The rear end of a servo motor closes an IP65 housing, carries the rear bearing and brake, and brings out the cables. From the housing's joint face and the shaft axis (x across, y up): the housing is bored 63 H7, with M3 threads at x ±32, y ±17.1; the 58 mm brake seats 2 mm behind the face, on three M3 screws at 26 mm radius, at 45, 165 and 290 degrees; a 32 x 10 mm bearing starts at 6 mm and must slide; an encoder plate seats at 20 mm, on three M3 screws at 22 mm radius and the same angles; a cover joins at 31 mm, on four M3 screws at x 29.8, y 2.6, at x 2.6, y 29.8 and at the two points opposite. Inside, an M3 screw holds the earth terminal at x 9.4, y 22.6, 12 mm back. On top, at y 35 and 14.5 mm back, sit an M23 connector (holes 19.8 mm square) at x -14 and an M12 x 1.5 gland at x 14. Two posts, 3.3 mm thick there, with 1.2 mm pins pass at 26.2 mm radius, at 126 and 315 degrees; the first is live from 6 mm back and needs 3 mm of air. Loads are 43 N on the bearing and 3.9 N m from the brake, at 110 °C; 10,000 a year.

One casting in A380 joins all these seats. Draft of 2 degrees frees the cored room, and machining makes the fits. Spigot and bearing bore are turned in one chucking, so the bearing runs true to the housing.

The spigot is 5 mm long and has a groove, 60.7 mm in diameter, that squeezes a 1.5 mm O-ring by 23%. Behind the brake's seat a 3.5 mm wall carries the bearing boss, 39 mm across and bored 0.01 mm over the bearing so that its ring slides. Lugs beside the boss take the brake's and the encoder plate's screws.

Two windows in the wall pass the posts. Round the live pins a relief 9.6 mm wide is milled down to 3 mm behind the joint face, which keeps 3.5 mm of air while the post stands in its place, 0.7 mm off the window's outer edge, and over 3.1 mm if it leans out on that edge or in on the brake's rim, 1 mm away. The 57 mm wide pad on top takes connector and gland side by side. Its screw holes are blind, so they open no leak. Scallops and flutes in the sides let the four housing screws be driven straight from the rear.

The part in build123d (millimetres):

```python
"""End shield. Its joint face lies on z = 0, and z runs to the rear; SHIELD_Z and PORT_Z count from the motor's front flange, 133 mm ahead of that face."""

import math
from build123d import *

FRAME = 70
HALF = FRAME / 2
CORE_D = 68  # the round body between the four flats
WIDE_FLAT, NARROW_FLAT = 40, 27
EDGE_R = 1
DRAFT = 2
LEAD_IN = 0.5
SHIELD_Z, SHIELD_L = 133, 31
M3, M3_DRILL, M3_CLEAR = 3, 2.5, 3.4
TAP_DEPTH, DRILL_DEPTH = 7, 8
BRAKE_TAP = 10.2
BRAKE_DRILL = 11.2
SPIGOT_D = 63
PTC_ANGLE = 315
POWER_POST_ANGLE, POWER_POST_PINS, PTC_POST_PINS = 126, (-3.96, 0, 3.96), (-1.25, 1.25)  # crimp plugs of pitch 3.96 and 2.5
POSTS = ((POWER_POST_ANGLE, POWER_POST_PINS), (PTC_ANGLE, PTC_POST_PINS))
POST_R = 26.2
CHANNEL_SIDE = 2.9
REAR_BEARING_D = 32
BRAKE_SEAT_L = 2  # the brake stands so deep in the end shield
BRAKE_PCD, LUG_ANGLES = 52, (45, 165, 290)  # uneven, so that each plate fits one way only
EAR_T = 3
EAR_SCREW_X, EAR_SCREW_Y = 32, 17.1
SCALLOP_X, SCALLOP_W, SCALLOP_L = 28, 6.6, 10
FLUTE_D = 6  # a shallow flute behind each scallop lets screw and driver come straight from the rear
PAD_W, PAD_R = 57, 2.5
SPIGOT_L, SPIGOT_BORE, SPIGOT_PLAY = 5, 58.4, 0.03
ORING_GROOVE_D = 60.7
ORING_GROOVE_W = 2
ORING_GROOVE_Z = -3.4
WALL_Z, ROOM_D, ROOM_W, ROOM_TOP = 5.5, 61.6, 44, 30
BOSS_D, BOSS_L, LUG_W, LUG_H = 39, 20, 6, 20.5
SLIDING_PLAY = 0.01  # of the rear bearing's outer ring
POST_WINDOW_R, POST_WINDOW_H = 20.3, 8.4
PLUG_RELIEF_W, PLUG_RELIEF_Z = 9.6, 3  # it keeps the shield 3 mm from the live pins at the power plug's mouth, for 4 kV to IEC 61800-5-1
EARTH_X, EARTH_Y, EARTH_BOSS_L, EARTH_SEAT_D = 9.4, 22.6, 12, 8
PORT_X, PORT_Z = 14, 147.5
PORT_D, PORT_DEPTH = 13, 9
PORT_SCREWS = 19.8  # flange of an M23 connector
PAD_TAP, PAD_DRILL = 6.3, 7.1  # the holes for its screws are blind, since they lie outside its O-ring
GLAND_M = 12
PLATE_PCD = 44
PLATE_SEAT_D = 51.4
COVER_SCREW_R, COVER_SCREW_ASIDE = 29.8, 2.6  # off the middle, to clear the connector's screws and the lugs
COVER_SCREWS = [(way * x, way * y) for way in (1, -1) for x, y in ((COVER_SCREW_R, COVER_SCREW_ASIDE), (COVER_SCREW_ASIDE, COVER_SCREW_R))]
COVER_BOSS_D = 7.2


def polar(radius, angle):
    return radius * math.cos(math.radians(angle)), radius * math.sin(math.radians(angle))


def lugs(radius):
    return Locations(*[Rot(0, 0, angle) * Pos(radius, 0) for angle in LUG_ANGLES])


def drafted(height, angle=DRAFT):
    return height * math.tan(math.radians(angle))


def half_section(*points):
    """The sketch that a round piece is revolved from, through (diameter, z) points."""
    with BuildSketch(Plane.XZ) as half:
        Polygon(*[(d / 2, z) for d, z in points], align=None)
    return half.sketch


def tapered(outline, z, height, angle=DRAFT):
    """A prism from the level z, up or down by height, that narrows by the draft angle."""
    base = Plane((0, 0, z), z_dir=(0, 0, math.copysign(1, height)))
    with BuildPart() as prism:
        extrude(Plane.XY.offset(z) * outline, abs(height), dir=base.z_dir)
        draft(prism.faces() - prism.faces().filter_by(Plane.XY), base, angle)
    return prism.part


def drilled(d, depth, tap=None, tap_depth=0):
    """A hole down from z = 0, with its thread and the drill's point."""
    thread = [(tap, 0), (tap, -tap_depth), (d, -tap_depth)] if tap else [(d, 0)]
    with BuildPart() as hole:
        revolve(half_section((0, 0), *thread, (d, -depth), (0, -depth - 0.3 * d)), Axis.Z)
    return hole.part


def m3_hole(depth=DRILL_DEPTH, tap_depth=TAP_DEPTH):
    return drilled(M3_DRILL, depth, M3, tap_depth)


def flats(width, core_d=0, root_r=EDGE_R, half=HALF):
    """The frame's section: four flats of that width, on a round core."""
    with BuildSketch() as frame:
        with PolarLocations(0, 4):
            Polygon((0, -width / 2 - drafted(half)), (half, -width / 2), (half, width / 2), (0, width / 2 + drafted(half)), align=None)
        if core_d:
            Circle(core_d / 2)
        fillet(frame.vertices().filter_by(lambda v: math.hypot(v.X, v.Y) < half), root_r)
        fillet(frame.vertices().filter_by(lambda v: abs(math.hypot(v.X, v.Y) - math.hypot(half, width / 2)) < 0.01), EDGE_R)
    return frame.sketch


def pad_outline():
    """The section of the end shield, with the pad on top."""
    with BuildSketch() as outline:
        add(flats(NARROW_FLAT, CORE_D))
        RectangleRounded(PAD_W, HALF, EDGE_R, align=(Align.CENTER, Align.MIN))
    return outline.sketch


def room_outline(under_pad, boss_d=COVER_BOSS_D):
    """The room inside end shield and cover, between the bosses of the cover screws. Under the pad the top boss also takes two of the connector's screws."""
    top_x, top_y = COVER_SCREWS[1]
    rib = (PORT_SCREWS / 2 - PORT_X, top_y)
    bosses = [*COVER_SCREWS, rib] if under_pad else COVER_SCREWS
    with BuildSketch() as room:
        Circle(ROOM_D / 2)
        if under_pad:
            with Locations((0, ROOM_TOP)):
                Rectangle(FRAME, HALF, align=(Align.CENTER, Align.MIN), mode=Mode.SUBTRACT)
                RectangleRounded(ROOM_W, ROOM_TOP, 5, align=(Align.CENTER, Align.MAX))
            with Locations(rib):
                Rectangle(top_x - rib[0], boss_d, align=(Align.MIN, Align.CENTER), mode=Mode.SUBTRACT)
        with Locations(*bosses):
            Circle(boss_d / 2, mode=Mode.SUBTRACT)
        fillet(room.vertices().filter_by(lambda v: any(abs(math.dist((v.X, v.Y), at) - boss_d / 2) < 0.01 and math.hypot(v.X, v.Y) > ROOM_TOP - 0.01 for at in bosses)), 2)
    return room.sketch


EAR_SCREWS = [(x * EAR_SCREW_X, y * EAR_SCREW_Y) for x in (1, -1) for y in (1, -1)]
CONNECTOR_SCREWS = [(-PORT_X + x * PORT_SCREWS / 2, PORT_Z + z * PORT_SCREWS / 2) for x in (1, -1) for z in (1, -1)]


def shield_body(stock=0):
    """The outside of the end shield; stock lies on the faces that are cut."""
    with BuildPart() as pad:
        with BuildSketch(Plane.XZ) as plan:
            Rectangle(PAD_W, SHIELD_L + stock, align=(Align.CENTER, Align.MIN))
            fillet(plan.vertices().group_by(Axis.Y)[0], PAD_R)
            if stock:
                Rectangle(PAD_W - 2 * PAD_R, stock, align=(Align.CENTER, Align.MAX))
        extrude(amount=-HALF)
        extrude(Plane.XY.offset(-stock) * pad_outline(), SHIELD_L + 2 * stock, mode=Mode.INTERSECT)
    with BuildPart() as body:
        extrude(Plane.XY.offset(-stock) * flats(NARROW_FLAT, CORE_D), SHIELD_L + 2 * stock)
        extrude(Plane.XY.offset(-stock) * flats(WIDE_FLAT, CORE_D), EAR_T + stock)
        add(pad.part)
        with BuildSketch(Plane.XY.offset(EAR_T)):
            for x, y in EAR_SCREWS:
                with Locations((math.copysign(SCALLOP_X + SCALLOP_W, x), y)):
                    SlotCenterToCenter(SCALLOP_W, SCALLOP_W)
        extrude(amount=SCALLOP_L, mode=Mode.SUBTRACT)  # room for the screws into the housing
        with Locations(*[(x, y, EAR_T) for x, y in EAR_SCREWS]):
            Cylinder(FLUTE_D / 2, SHIELD_L, align=(Align.CENTER, Align.CENTER, Align.MIN), mode=Mode.SUBTRACT)
    return body.part


def shield_room():
    """The cored room behind the wall, less bearing boss, lugs and earth boss."""
    with BuildPart() as room:
        add(tapered(room_outline(True), SHIELD_L, WALL_Z - SHIELD_L))
        with BuildSketch(Plane.XY.offset(WALL_Z)):
            Circle(BOSS_D / 2 + drafted(BOSS_L - WALL_Z))
        extrude(amount=LUG_H - WALL_Z, taper=DRAFT, mode=Mode.SUBTRACT)
        with BuildSketch(Plane.XY.offset(WALL_Z)):
            with lugs(BRAKE_PCD / 2):
                Rectangle(18, LUG_W + 2 * drafted(BOSS_L - WALL_Z))
        extrude(amount=LUG_H - WALL_Z, taper=DRAFT, mode=Mode.SUBTRACT)
        with BuildSketch(Plane.XY.offset(WALL_Z)):
            SlotCenterPoint((EARTH_X / 2, EARTH_Y / 2), (EARTH_X, EARTH_Y), LUG_W + 0.5)
        extrude(amount=EARTH_BOSS_L + 0.5 - WALL_Z, taper=DRAFT, mode=Mode.SUBTRACT)
        fillet(room.edges().group_by(Axis.Z)[0], 0.5)
        for angle, pins in POSTS:
            with BuildSketch(mode=Mode.PRIVATE) as window:
                with PolarLocations(POST_WINDOW_R, 1, angle):
                    RectangleRounded(POST_WINDOW_H, 2 * (max(pins) + CHANNEL_SIDE), CHANNEL_SIDE, align=(Align.MIN, Align.CENTER))
            add(tapered(window.sketch, WALL_Z + 1, BRAKE_SEAT_L - WALL_Z - 1.5))  # the windows for the posts and the brake's leads
    return room.part


spigot, groove_end = SPIGOT_D - SPIGOT_PLAY, ORING_GROOVE_Z + ORING_GROOVE_W
with BuildPart() as shield:
    add(shield_body())
    revolve(half_section((SPIGOT_BORE, 0), (SPIGOT_BORE, -SPIGOT_L), (spigot - 2 * LEAD_IN, -SPIGOT_L), (spigot, LEAD_IN - SPIGOT_L), (spigot, ORING_GROOVE_Z),
                         (ORING_GROOVE_D, ORING_GROOVE_Z), (ORING_GROOVE_D, groove_end), (spigot, groove_end), (spigot, 0)), Axis.Z)
    add(shield_room(), mode=Mode.SUBTRACT)
    bore = REAR_BEARING_D + SLIDING_PLAY
    revolve(half_section((0, 0), (SPIGOT_BORE, 0), (SPIGOT_BORE, BRAKE_SEAT_L), (bore + 2 * LEAD_IN, BRAKE_SEAT_L), (bore, BRAKE_SEAT_L + LEAD_IN), (bore, BOSS_L - LEAD_IN),
                         (bore + 2 * LEAD_IN, BOSS_L), (PLATE_SEAT_D, BOSS_L), (PLATE_SEAT_D, LUG_H + 1), (0, LUG_H + 1)), Axis.Z, mode=Mode.SUBTRACT)
    with Locations((EARTH_X, EARTH_Y, EARTH_BOSS_L)):
        Cylinder(EARTH_SEAT_D / 2, 1, align=(Align.CENTER, Align.CENTER, Align.MIN), mode=Mode.SUBTRACT)
    with BuildSketch(Plane.XY.offset(PLUG_RELIEF_Z)):
        with PolarLocations(POST_R, 1, POWER_POST_ANGLE):
            SlotCenterToCenter(2 * max(POWER_POST_PINS), PLUG_RELIEF_W, rotation=90)
    extrude(amount=SHIELD_L, mode=Mode.SUBTRACT)
    with Locations(*EAR_SCREWS):
        Cylinder(M3_CLEAR / 2, EAR_T, align=(Align.CENTER, Align.CENTER, Align.MIN), mode=Mode.SUBTRACT)
    with Locations(*[Location((*polar(BRAKE_PCD / 2, a), BRAKE_SEAT_L), (180, 0, 0)) for a in LUG_ANGLES]):
        add(m3_hole(BRAKE_DRILL, BRAKE_TAP), mode=Mode.SUBTRACT)
    with Locations(*[(*polar(PLATE_PCD / 2, a), BOSS_L) for a in LUG_ANGLES], *[(x, y, SHIELD_L) for x, y in COVER_SCREWS], (EARTH_X, EARTH_Y, EARTH_BOSS_L)):
        add(m3_hole(), mode=Mode.SUBTRACT)
    with Locations(*[Location((x, HALF, z - SHIELD_Z), (-90, 0, 0)) for x, z in CONNECTOR_SCREWS]):
        add(m3_hole(PAD_DRILL, PAD_TAP), mode=Mode.SUBTRACT)
    for x, d in ((-PORT_X, PORT_D), (PORT_X, GLAND_M)):
        with Locations(Location((x, HALF, PORT_Z - SHIELD_Z), (-90, 0, 0))):
            Cylinder(d / 2, PORT_DEPTH, align=(Align.CENTER, Align.CENTER, Align.MAX), mode=Mode.SUBTRACT)

result = shield.part
```
